A foam tip plate on a drone's left wing gets knocked in the field and must be replaceable; this rib, glued to the wing's end, holds it. The wing's end section is 158.5 mm long and up to 23 mm deep, with a flat underside. The tip plate is 6 mm thick and has two holes of 8 mm, 66 and 112 mm behind the section's leading edge and 9 mm above its underside. A thin metal washer plate covers both holes outside and takes M3 screws from outboard. Air presses on the tip plate with up to 12 N sideways, in rain and sun. Yearly need: 20.

Screws would crush foam if they clamped it, so the rib reaches through the tip plate instead. Two bosses, 7.9 mm across and 6 mm long, fill the plate's holes and end flush with it. The washer plate is screwed down on the bosses and only keeps the foam from sliding off.

Printing in PA12 from nylon powder gives rib and bosses in one piece, with no tool for 20 a year. Each boss has a 4 mm hole for a heat-set M3 insert, so the screws can be undone often.

The rib is 4 mm thick and has the wing's end section as its outline. From the glued side it is hollowed by 2.6 mm, which leaves a face of 1.4 mm and a rim of 1.6 mm. Behind each boss a band 9 mm wide stays solid from top to bottom, to carry the screw's pull into the rim.

CAD program (OpenSCAD, mm):

```openscad
// Tip rib left. Its two bosses pass through the foam tip plate and carry the inserts.

$fn = 96;
eps = 0.01;

FIT = 0.2;
M3_INSERT = [4, 5];  // hole diameter, length
WING_TIP = 244;      // chord to the sharp edge
WING_HINGE = 85;     // hinge ahead of the sharp edge
DECK_SLOPE = 0.135;
DECK_START = 0.35;   // the upper side is flat behind DECK_START
NOSE_HEIGHT = 0.022;
// Bezier points, in chords
UPPER_NOSE = [[0, NOSE_HEIGHT], [0, 0.055], [0.16, DECK_SLOPE * (1 - 0.16)], [DECK_START, DECK_SLOPE * (1 - DECK_START)]];
LOWER_NOSE = [[0, NOSE_HEIGHT], [0, 0.006], [0.018, 0], [0.042, 0]];
TIP_RIB_T = 4;
TIP_PLATE_T = 6;
TIP_BOSS_D = 8;
TIP_SCREWS = [[66, 9], [112, 9]];  // from the tip's leading edge, over the underside
HINGE_GAP = 1;
RIM_T = 1.6;
WEB_T = 1.4;

function bezier(p, t) =
    pow(1 - t, 3) * p[0] + 3 * t * pow(1 - t, 2) * p[1] + 3 * t * t * (1 - t) * p[2] + pow(t, 3) * p[3];

// The tip's section ahead of the hinge.
module aerofoil() {
    back = WING_TIP - WING_HINGE - HINGE_GAP / 2;
    polygon(concat(
        [for (i = [0 : $fn]) WING_TIP * bezier(UPPER_NOSE, i / $fn)],
        [[back, DECK_SLOPE * (WING_TIP - back)], [back, 0]],
        [for (i = [$fn : -1 : 1]) WING_TIP * bezier(LOWER_NOSE, i / $fn)]
    ));
}

// The hollows inside the rim, with a solid column left at each screw.
module pockets() {
    difference() {
        offset(delta = -RIM_T) aerofoil();
        for (p = TIP_SCREWS)
            translate(p) square([9, 60], center = true);
    }
}

rotate([90, 0, 0])
difference() {
    union() {
        linear_extrude(TIP_RIB_T) aerofoil();
        for (p = TIP_SCREWS)
            translate(p) cylinder(d = TIP_BOSS_D - FIT / 2, h = TIP_RIB_T + TIP_PLATE_T);
    }
    for (p = TIP_SCREWS)
        translate([p.x, p.y, -eps])
            cylinder(d = M3_INSERT[0], h = TIP_RIB_T + TIP_PLATE_T + 2 * eps);
    translate([0, 0, -eps])
        linear_extrude(TIP_RIB_T - WEB_T + eps) pockets();
}
```
